The arm of an X-ray wall stand consists of two upright plates, open on top and in front. Cover both openings with one piece.

Datum: the column's front face at the height of the arm's pivot; x forward, z up. The plates' outer faces are 210 mm apart. Their upper edge lies at z 85 from x 3 to 60, drops to 50, and runs on to the arm's nose at x 460. The nose goes down to z −52, where another cover begins; the plates' upper front corner has a radius of 30. M4 threads stand in the upper edges at x 95 and 400, 100 to each side of the middle.

A detector turns about the pivot at x 415. Its flat back passes 91 from that pivot, from 20° downward to straight up, and 25 must stay free for fingers. The arm slides up and down the column, which the lid may not touch. Wiped daily; 400 a year.

One folded sheet can follow the whole edge, from the column over the step to the nose. I cut it from 2 mm 5052 aluminium, 210 wide, so that it ends flush with the plates' outer faces, and powder coat it. Left square, its cut edges would be sharp to the hand that wipes it, so I break them by 0.3 all round before it is coated. Across the open span it only has to bear a leaning hand.

It begins 3 mm before the column, runs 0.3 over the raised edge and drops 0.5 in front of the step. Those gaps absorb the tolerance of the folds, so the lid rests on the long edge where its four screws are.

The front bend has an inside radius of 30, like the plates. That is needed for fingers too: the outside of this bend reaches 57 from the pivot and leaves 34 to the detector's back. A square corner would reach 70 and leave only 21.

From there the sheet runs straight down to −52 and needs no screws in front.

CAD program (build123d, mm):

```python
"""Top arm lid."""

import math
from build123d import *

PX = (1, 0, 0)
PZ = (0, 0, 1)
CLEARANCE = {3: 3.4, 4: 4.5, 5: 5.5, 6: 6.6, 8: 9, 10: 11}  # ISO 273, medium
EDGE_BREAK = 0.3  # on cut edges that a hand meets
ARM_COLLAR = (60, 35)
STAND_PIVOT = (415, 1290)
STAND_ARM_T = 10
STAND_ARM_Y = 95
STAND_ARM_TOP = 50
STAND_ARM_BOTTOM = -120
STAND_NOSE = 45
STAND_LID_SCREWS = (95, 400)
STAND_LID_T = 2


def place(at, way=PZ, side=None):
    """At a point, with z along way and x along side."""
    return Plane(at, x_dir=side or (PX if abs(way[0]) < 1e-6 else (-way[1] * math.copysign(1, way[0]), abs(way[0]), 0)), z_dir=way).location


def level(points, z):
    return [(x, y, z) for x, y in points]


def path(corners, radii, closed=False):
    """Straights from corner to corner, each corner rounded with its radius."""
    points, edges, ends = [Vector(*c) for c in corners], [], []
    for k, (p, r) in enumerate(zip(points, radii)):
        if r and (closed or 0 < k < len(points) - 1):
            a, b = (points[k - 1] - p).normalized(), (points[(k + 1) % len(points)] - p).normalized()
            half = math.acos(a.dot(b)) / 2
            ends.append((p + a * (r / math.tan(half)), p + (a + b).normalized() * (r / math.sin(half) - r), p + b * (r / math.tan(half))))
        else:
            ends.append((p, None, p))
    for k, (first, middle, last) in enumerate(ends):
        if middle is not None:
            edges.append(Edge.make_three_point_arc(first, middle, last))
        following = ends[(k + 1) % len(ends)][0]
        if (closed or k < len(ends) - 1) and (following - last).length > 1e-6:
            edges.append(Edge.make_line(last, following))
    return Wire(edges)


def outline(points, r=0):
    """A face inside corners (x, y) or (x, y, radius); r is the radius of those that name none."""
    if sum(a[0] * b[1] - b[0] * a[1] for a, b in zip(points, points[1:] + points[:1])) < 0:
        points = points[::-1]
    return Face(path([p[:2] for p in points], [p[2] if len(p) > 2 else r for p in points], closed=True))


def folded(points, t, r=None):
    """The section of a folded sheet. The points lie on one of its faces, and the metal lies to their left; a third number is that bend's inside radius."""
    flat = [Vector(*p[:2]) for p in points]
    ways = [(b - a).normalized() for a, b in zip(flat, flat[1:])]
    near, far = [], []
    for k, p in enumerate(flat):
        a, b = ways[max(k - 1, 0)], ways[min(k, len(ways) - 1)]
        q = p + Vector(-a.Y - b.Y, a.X + b.X) * (t / (1 + a.dot(b)))
        inside, turn = points[k][2] if len(points[k]) > 2 else r or t, a.cross(b).Z
        radii = (0, 0) if abs(turn) < 1e-9 else (inside + t, inside) if turn > 0 else (inside, inside + t)
        near.append((p.X, p.Y, radii[0]))
        far.append((q.X, q.Y, radii[1]))
    return outline(near + far[::-1])


def spun(points):
    """A body of revolution about z, from (radius, z) corners."""
    return Solid.revolve(Plane.XZ * outline(points), 360, Axis.Z)


def drill(spots, way, d, depth, sink=0, ream=False, thread=0, blind=False):
    """Holes in the piece that is being built. A thread is drawn plain; under a blind one the core hole runs on and ends in the drill's point."""
    mouth = [(sink / 2, 0), (d / 2, (sink - d) / 2)] if sink else [(d / 2, 0)]
    core, run = (d - thread) / 2, depth + 2.5 * thread
    floor = [(core, depth), (core, run), (0, run + 0.6 * core)] if blind and thread else [(0, depth + 0.3 * d * blind)]
    with Locations(*[place(spot, way) for spot in spots]):
        add(spun([(0, 0), *mouth, (d / 2, depth), *floor]), mode=Mode.SUBTRACT)


def clear(spots, way, m, depth, sunk=False):
    """Clearance holes for screws of size m; countersinks to ISO 10642."""
    drill(spots, way, CLEARANCE[m], depth, sink=2.24 * m if sunk else 0)


def arm_nose():
    """The arm's outline from its top round to its underside, in x and z from the column's front at the pivot's height."""
    x = STAND_PIVOT[0]
    return [(x + STAND_NOSE, STAND_ARM_TOP, 30), (x + STAND_NOSE, -52, 0), (x + 15, STAND_ARM_BOTTOM, 6)]


def stand_lid_screws():
    return [(x, side * (STAND_ARM_Y + STAND_ARM_T / 2)) for x in STAND_LID_SCREWS for side in (-1, 1)]


def arm_lid(points, z, way):
    with BuildPart() as lid:
        with BuildSketch(Plane.XZ):
            add(folded(points, STAND_LID_T))
        extrude(amount=STAND_ARM_Y + STAND_ARM_T, both=True)
        ends = [lid.faces().sort_by(axis)[0] for axis in (Axis.X, Axis.Z)]  # at the column, and at the foot of the nose
        chamfer(lid.faces().filter_by(Plane.XZ).edges() + [edge for end in ends for edge in end.edges().filter_by(Axis.Y)], EDGE_BREAK)
        clear(level(stand_lid_screws(), z), way, 4, STAND_LID_T)
    return lid.part


crown, knee, _ = arm_nose()
step, collar = ARM_COLLAR[0] + 0.5, STAND_ARM_TOP + ARM_COLLAR[1] + 0.3

result = arm_lid([(3, collar), (step, collar), (step, STAND_ARM_TOP), crown, knee[:2]], STAND_ARM_TOP, PZ)
```
